- The fixed post on which a saw's work holder is turned by hand and clamped. Datum: top of a scale disc, z = 0.
- Scale disc: 22 mm thick, bore 24. The post must hold it down on a foot plate.
- Foot plate, below the disc: a recess of 24 mm, 2 deep. An M5 screw comes up through it, and its tip reaches z −14.7.
- Rotating ring: bore 32 mm, from z 0 to 25, closed above.
- Clamp: a cone-pointed M4 thumb screw in the ring, at z 9, pointing at the axis. Clamping must also seat the ring on the disc.
- Load: 2 kg on top, and a 50 N side push at z 48, so 2.4 N m.
- Constantly wet with gritty water. Yearly need: 50.

The post is a bearing, a clamp and a bolt in one, all about one axis, so it is turned. Stainless 303 suits the water.

The head is 31.96 mm across, which gives the ring 0.04 mm of play, and 17 mm high. Its underside overlaps the disc's 24 mm bore by 4 mm all round. The 23.98 mm shank centres disc and foot and stops 0.3 mm above the recess's floor, so the M5 screw's pull goes into the disc and not into the shank's end. That screw has 9 mm of thread in the post.

For the clamp I cut a V-groove, 2 mm deep with 45 degree flanks, and centre it at z 8, 1 mm below the thumb screw. The cone therefore meets the upper flank, which pushes it down and draws the ring onto the disc.

The part in build123d (millimetres):

```python
"""Holder pivot. Its origin lies on the scale, which it clamps to the foot."""

from build123d import *

PITCH = {3: 0.5, 4: 0.7, 5: 0.8, 6: 1, 8: 1.25, 10: 1.5}
CORE = {3: 2.5, 4: 3.3, 5: 4.2, 6: 5, 8: 6.8, 10: 8.5}
LEAD_IN = 0.5
SLIP = 0.02  # off the shaft, in a reamed or bored hole
SCALE_H = 22
PIVOT_SHANK = 24
PIVOT_D = 32
PIVOT_H = 17
PIVOT_IN = 2
PIVOT_THREAD = 11
GROOVE_Z = 8
GROOVE_W = 2.2
GROOVE_D = 28
UP = (Align.CENTER, Align.CENTER, Align.MIN)
CUT = Mode.SUBTRACT
PZ = (0, 0, 1)


def on(point, way, across=None):
    """A place whose z points along way."""
    return Plane(point, x_dir=across, z_dir=way).location


def rod(points, way, d, length, mode=Mode.ADD):
    with Locations(*[on(p, way) for p in points]):
        Cylinder(d / 2, length, align=UP, mode=mode)


def drilled(points, way, d, depth):
    rod(points, way, d, depth, CUT)


def tapped(points, way, d, depth):
    """A blind thread, with its core hole two pitches deeper."""
    drilled(points, way, d, depth)
    drilled(points, way, CORE[d], depth + 2 * PITCH[d])


def turned(*corners):
    """Revolves an outline of (diameter, z) about z."""
    with BuildSketch(Plane.XZ, mode=Mode.PRIVATE) as half:
        Polygon(*[(d / 2, z) for d, z in corners], align=None)
    revolve(half.sketch, Axis.Z)


def outside(d, z0, z1, c0=LEAD_IN, c1=LEAD_IN):
    """A rising run of an outline along a shaft, with its ends chamfered."""
    return ([(d - 2 * c0, z0)] if c0 else []) + [(d, z0 + c0), (d, z1 - c1)] + ([(d - 2 * c1, z1)] if c1 else [])


def pivot_groove():
    d = PIVOT_D - 2 * SLIP
    root, mouth = GROOVE_W / 2, (GROOVE_W + d - GROOVE_D) / 2
    return [(d, GROOVE_Z - mouth), (GROOVE_D, GROOVE_Z - root), (GROOVE_D, GROOVE_Z + root), (d, GROOVE_Z + mouth)]


low, d = 0.3 - SCALE_H - PIVOT_IN, PIVOT_D - 2 * SLIP
with BuildPart() as pivot:
    turned((0, low), *outside(PIVOT_SHANK - SLIP, low, 0, LEAD_IN, 0), (d, 0), *pivot_groove(), *outside(d, 0, PIVOT_H, 0)[1:], (0, PIVOT_H))
    tapped([(0, 0, low)], PZ, 5, PIVOT_THREAD)

result = pivot.part
```
